In an air cylinder of 12 mm bore, this piston drives the rod and is its second bearing. Positions are measured rearward from the piston's front face.

It must:
- screw onto an M4 stud that reaches 5.8 mm in, tightened to 0.8 N m, and clamp a 5.8 mm hub while backing an 11 mm ring magnet;
- carry a two-way seal, 12 × 9 × 1.4 mm;
- carry a rubber bumper, 9.6 mm across and 1.4 mm thick, whose rear face lies at 6.4 mm. The bumper has a 6 mm hole, narrowed to 5.1 mm over the 0.6 mm nearest the piston;
- leave open a 1.5 mm air drilling in the bore's wall, which spans 3.85 to 5.35 mm when retracted;
- take 79 N of push and 300 N blows;
- not weaken the magnet's field.

Yearly need: 5,000.

Brass C360 turns quickly, runs on a greased bore and is non-magnetic, so it suits a piston beside a magnet.

From the front come a 0.8 mm land, a 1.6 mm seal groove with a 9 mm root, and a 1.5 mm rear land. The lands are 11.85 mm across; the longer rear one steadies the rod. Behind it the piston narrows to an 11 mm tail, so air from the drilling reaches it at the end stop.

Two flats on the tail, 10 mm apart, take the tightening tool clear of the lands and the seal. A 1 mm spigot with a 5.4 mm neck holds the bumper's lip. The bumper stands 0.4 mm beyond the spigot, so rubber lands before metal. The M4 thread runs right through for the longest grip. Lands, groove and thread are cut in one chucking to keep the piston true on its rod.

CAD program (build123d, mm):

```python
"""Piston 12. z = 0 is the spigot's rear end and +z points forward, to the rod; the front face, the brief's datum, is at z = 6."""

import math
from build123d import *

STROKE = 30  # tolerance 0 to +1
TRAVEL = STROKE + 0.4  # from stop to stop, so that the tolerances never leave the stroke short
ROD_PLAY = 0.06  # on the diameter, off the rod; an anodised cover takes 0.025 of it
PISTON_PLAY = 0.15  # on the diameter, off the piston
SEAT_PLAY = 0.08  # on the diameter, off the cover; anodising takes up to 0.05 of it
HOLDER_PLAY = 0.4  # the magnet holder runs clear of the bore
BREAK = 0.2  # small chamfers
FLOOR = 2  # rear wall of the blind bore
CORD_DEPTH = 0.8
PISTON_SEAL_T = 1.4
SEAL_SIDE_PLAY = 0.2  # a moving seal in its groove
GROOVE_W = PISTON_SEAL_T + SEAL_SIDE_PLAY
REAR_LAND, FRONT_LAND = 1.5, 0.8  # beside the piston seal; the rear one is the rod's second bearing
MAGNET_T = 2  # +-0.1
HUB_PLAY = 0.2  # a magnet on its hub
STUD_SHORT = 0.2  # the stud ends inside the piston


class Big:
    """The 12 mm bore."""

    BORE = 12
    PAYLOAD_KG = 3.4  # 60% of the rated push, with the body bolted down and the load in line with the rod or on a guide of its own
    STOP_JOULES, STOP_STIFFNESS = 0.03, 1500  # the most that a bumper may take, and its N/mm
    # body
    WIDTH, HEIGHT, LENGTH = 17, 28.5, 52
    FOOT = 15.5  # bore axis to the mounting edge
    TOP = HEIGHT - FOOT  # bore axis to the port face
    RECESS = 11
    SLOT_X, SLOT_Y = 9.3, 5.45  # a switch slot in each corner beside the port face
    LAND = 9.8  # width of the port face
    LIP_X = 10.5  # where the broad faces end
    HOLE_D, HOLE_X, AXIAL_PITCH = 4.3, 11, 8  # for M4 bolts
    CROSS_FIRST, CROSS_PITCH = 6, 38.5
    CBORE_D, CBORE_DEPTH = 7.5, 7  # for the heads of ISO 4762 M4
    PORT, PORT_PITCH, PORT_THREAD, PORT_DEPTH = 5, 0.8, 4.7, 5.9  # M5 x 0.8 air ports
    PORT_FRONT, PORT_REAR, PORT_Y = 7.5, 5, 0
    PASSAGE, PASSAGE_BACK = 1.5, 1.2  # the drilling into the bore, set back from the port's middle
    SEAT_D, SEAT_DEPTH = 14, 3.4
    MOUTH = 0.4  # chamfer of the seat
    CORD_SEAT, STEP_DEPTH = 12.6, 9.6  # pilots and seals the cover's plug; the piston seal passes the front drilling here unsqueezed
    BORE_LEAD = (CORD_SEAT - BORE) / 2
    RING_GROOVE, RING_SLOT, RING_EDGE = 14.6, 1.15, 1.2  # the DIN 472 groove of a 14 mm bore, for a V-type ring
    # retaining ring
    RING_T, RING_WIDTH, RING_GAP = 1, 1.9, 3.9  # with inverted lugs it leaves 10.2 clear round the collar on its way in
    RING_ARC, RING_SHIFT = 13.6, 0.5  # its outer edge between back and lugs is an off-centre circle
    RING_LUG, RING_HOLE = 2.6, 1  # length of the lugs, and their plier holes
    RING_PLAY = 0.15  # end play under the ring; anodising takes 0.05 of it
    # cover, from its nose
    COVER_DEPTH = 8.1  # front face to the nose
    FLANGE_D, FLANGE_Z = SEAT_D - SEAT_PLAY, COVER_DEPTH - SEAT_DEPTH
    COVER_FACE = COVER_DEPTH - RING_EDGE - RING_T - RING_PLAY
    COLLAR_D, COLLAR_SUNK, COLLAR_BREAK = 7, 0.8, 0.15  # its top lies below the front face, chamfered inside and out
    COLLAR_ROOT = 0.6  # a cone braces the collar on the cover's face
    COVER_LENGTH = COVER_DEPTH - COLLAR_SUNK
    O_RING, CORD_Z = 10.5, 1.9
    ROD_SEAL_D, ROD_SEAL_Z = 8.6, 2.75
    # rod
    ROD, END, END_PITCH = 6, 5, 0.8  # M5 x 0.8 rod end
    REACH, END_LENGTH = 14, 10.5  # tip from the front face, retracted; tip from the full diameter
    FLATS, FLATS_LENGTH = 5, 3
    STUD, STUD_PITCH = 4, 0.7  # M4 for the piston
    NUT_FLATS, NUT_T = 8, 4  # DIN 934 M5
    # piston, from its rear end
    SPIGOT = 1  # barbed; carries the rear bumper
    TAIL_D, TAIL = 11, 2.1  # relief under the rear port
    TAIL_FLATS = 10  # for the driver that tightens the piston to 0.8 N m
    GROOVE_D = 9
    # magnet and its holder
    MAGNET_D, MAGNET_HOLE = 11, 6
    WASHER_D, WASHER_T, WASHER_FITTED = 10, 1, 0.8  # squeezed 10 to 30% over the magnet's tolerance
    HUB = MAGNET_T + WASHER_FITTED
    # bumpers
    BUMPER_D, BUMPER_T = 9.6, 1.4
    BUMPER_HOLE, BUMPER_LIP, BUMPER_SEAT = 5.1, 0.6, 5.4  # an inner lip, stretched into a neck of the rod or of the spigot
    VENTS, VENT_W, VENT_DEPTH = 4, 1.2, 0.4  # let the air under a seated bumper
    # places along the body, retracted
    PISTON_Z = FLOOR + BUMPER_T - SPIGOT
    COVER_Z = LENGTH - COVER_DEPTH
    SHOULDER_Z = COVER_Z - TRAVEL - BUMPER_T
    LABEL_L, LABEL_W, LABEL_Z = 28, 8.5, 25
    NUT_BACK = 3.4  # the rod's tip stands out of the nut
    ROD_TURN, NUT_TURN, RING_TURN = 65, 0, -100


class Small:
    """The 8 mm bore."""

    BORE = 8
    PAYLOAD_KG = 1.5  # 60% of the rated push, with the body bolted down and the load in line with the rod or on a guide of its own
    STOP_JOULES, STOP_STIFFNESS = 0.009, 40000  # the most that the bare metal stops may take, and the N/mm of rod, stud and holder
    # body
    WIDTH, HEIGHT, LENGTH = 13, 21, 48
    FOOT = 11
    TOP = HEIGHT - FOOT
    RECESS = 8.5
    SLOT_X, SLOT_Y, SLOT_MOUTH = 7.9, 3.4, 3  # one switch slot, open to the port face; its mouth clears the switch's 2.8 rib
    HOLE_D, HOLE_X, AXIAL_PITCH = 3.3, 8, 7  # for M3 bolts
    CROSS_FIRST, CROSS_PITCH = 3, 41.5
    PORT, PORT_PITCH, PORT_THREAD, PORT_DEPTH = 3, 0.5, 3.5, 4.5  # M3 x 0.5 air ports
    PORT_FRONT, PORT_REAR, PORT_Y = 6, 3.5, -3
    PASSAGE, PASSAGE_BACK = 1, 0.7  # the drilling into the bore, set back from the port's middle
    SEAT_D, SEAT_DEPTH = 11, 3  # pilots the boss and seals on its O-ring; the cover is screwed down on its floor
    CORD_SEAT = SEAT_D
    THREAD, THREAD_PITCH = 9.5, 0.5  # M9.5 x 0.5 for the cover; its 9 mm core takes a fitting sleeve round the piston seal
    THREAD_DEPTH, STEP_DEPTH = 7.35, 8.2  # tapped 1.5 pitches past the cover's thread; the core hole
    BORE_LEAD = 0.45
    # cover, from its nose
    COVER_DEPTH = 7.1
    NOSE_D, NOSE = 7, 0.5  # relief under the front port, and the front stop
    VENT_W, VENT_DEPTH = 1.5, 0.4  # a slot across the nose lets the air onto a seated piston
    SHOULDER = COVER_DEPTH - SEAT_DEPTH
    RELIEF_D, RELIEF = 8.8, 2 * THREAD_PITCH  # between thread and shoulder
    BOSS_D, BOSS_H = SEAT_D, 3  # centring boss
    BOSS_FLATS, BOSS_FLATS_LENGTH = 9.5, 2.4
    COVER_LENGTH = COVER_DEPTH + BOSS_H
    O_RING, CORD_Z = 9, SHOULDER + 0.8
    ROD_SEAL_D, ROD_SEAL_Z = 7.6, 7.5
    # rod
    ROD, END, END_PITCH = 5, 4, 0.7  # M4 x 0.7 rod end
    REACH, END_LENGTH = 14.5, 8.5
    FLATS, FLATS_LENGTH = 4, 2.5
    STUD, STUD_PITCH = 3, 0.5  # M3 for the piston; the rod is of cold-drawn bar
    NUT_FLATS, NUT_T = 7, 3.2  # DIN 934 M4
    # piston, from its rear end
    SPIGOT = 0
    TAIL_D, TAIL = 6, 1.3  # relief under the rear port, and the rear stop
    TAIL_FLATS = 4.5  # for the driver that tightens the piston to 0.6 N m
    GROOVE_D = 5
    # magnet and its holder
    MAGNET_D, MAGNET_HOLE = 7, 5
    HUB = MAGNET_T + 0.2  # the hub, longer than the thickest magnet, takes the piston's clamping force
    # places along the body, retracted
    PISTON_Z = FLOOR
    COVER_Z = LENGTH - COVER_DEPTH
    SHOULDER_Z = COVER_Z - TRAVEL
    LABEL_L, LABEL_W, LABEL_Z = 18, 6.6, 25.5
    NUT_BACK = 2.9
    ROD_TURN, NUT_TURN, COVER_TURN = 60, 22, 53
    AT_X, AT_Y, YAW = 47, -41, -8.5  # its rear face on the bore's axis, from the axis of the 12 mm bore


for S in (Big, Small):  # sizes that follow from the above
    S.ROD_D = S.ROD - ROD_PLAY
    S.PISTON_D = S.BORE - PISTON_PLAY
    S.HOLDER_D = S.BORE - HOLDER_PLAY
    S.HUB_D = S.MAGNET_HOLE - HUB_PLAY
    S.PLUG_D = S.CORD_SEAT - SEAT_PLAY
    S.CORD_ROOT = S.CORD_SEAT - 2 * CORD_DEPTH
    S.GROOVE_Z = S.TAIL + REAR_LAND
    S.PISTON_LENGTH = S.GROOVE_Z + GROOVE_W + FRONT_LAND
    S.HOLDER_Z = S.PISTON_Z + S.PISTON_LENGTH
    S.HOLDER_LENGTH = S.SHOULDER_Z - S.HOLDER_Z
    S.ROD_Z = S.PISTON_Z + STUD_SHORT
    S.STUD_LENGTH = S.SHOULDER_Z - S.ROD_Z
    S.ROD_LENGTH = S.LENGTH + S.REACH - S.ROD_Z
    S.NECK = S.ROD_LENGTH - S.END_LENGTH  # where the full diameter ends, from the rod's rear end
    S.AXIAL_HOLES = [(-S.HOLE_X, side * S.AXIAL_PITCH / 2) for side in (-1, 1)]
    S.CROSS_Z = [S.LENGTH - S.CROSS_FIRST, S.LENGTH - S.CROSS_FIRST - S.CROSS_PITCH]
    S.PORT_Z = [S.LENGTH - S.PORT_FRONT, S.PORT_REAR]
    S.PUSH_AREA = math.pi / 4 * S.BORE**2
    S.PULL_AREA = math.pi / 4 * (S.BORE**2 - S.ROD**2)
    S.BLOW = math.sqrt(2000 * S.STOP_JOULES * S.STOP_STIFFNESS)  # N on a stop
UP = (Align.CENTER, Align.CENTER, Align.MIN)


def rims(builder, *circles):
    """The round edges about z with these (diameter, height)."""
    return [e for e in builder.edges().filter_by(GeomType.CIRCLE)
            if any(abs(2 * e.radius - d) < 1e-4 and (e.arc_center - Vector(0, 0, z)).length < 1e-4 for d, z in circles)]


def bumper_neck(z):
    """The groove for a bumper's lip, from that height up."""
    with BuildPart() as groove, Locations((0, 0, z)):
        Cylinder(Big.BUMPER_D / 2, Big.BUMPER_LIP, align=UP)
        Hole(Big.BUMPER_SEAT / 2)
    return groove.part


Big.PLACE = Location((0, 0, 0))
Small.PLACE = Pos(Small.AT_X, Small.AT_Y, Small.FOOT) * Rot(0, 0, Small.YAW) * Rot(0, -90, 0)
S = Big

with BuildPart() as disc:
    if S.SPIGOT:
        Cylinder(S.ROD_D / 2, S.SPIGOT, align=UP)
        add(bumper_neck(S.SPIGOT - S.BUMPER_LIP), mode=Mode.SUBTRACT)
    with Locations((0, 0, S.SPIGOT)):
        Cylinder(S.TAIL_D / 2, S.TAIL - S.SPIGOT, align=UP)
    with Locations((0, 0, S.TAIL)):
        Cylinder(S.PISTON_D / 2, S.PISTON_LENGTH - S.TAIL, align=UP)
    with Locations((0, 0, S.GROOVE_Z)):  # the seal's groove
        Cylinder(S.BORE / 2, GROOVE_W, align=UP, mode=Mode.SUBTRACT)
        Cylinder(S.GROOVE_D / 2, GROOVE_W, align=UP)
    Hole(S.STUD / 2)
    chamfer(rims(disc, (S.PISTON_D, S.TAIL), (S.PISTON_D, S.PISTON_LENGTH), (S.TAIL_D, S.SPIGOT), (S.ROD_D, 0), (S.STUD, S.PISTON_LENGTH)), BREAK)
    with PolarLocations(S.TAIL_FLATS / 2, 2):  # driving flats on the tail, clear of the lands and the seal
        Box(S.BORE, S.BORE, S.TAIL, align=(Align.MIN, Align.CENTER, Align.MIN), mode=Mode.SUBTRACT)

result = disc.part
```
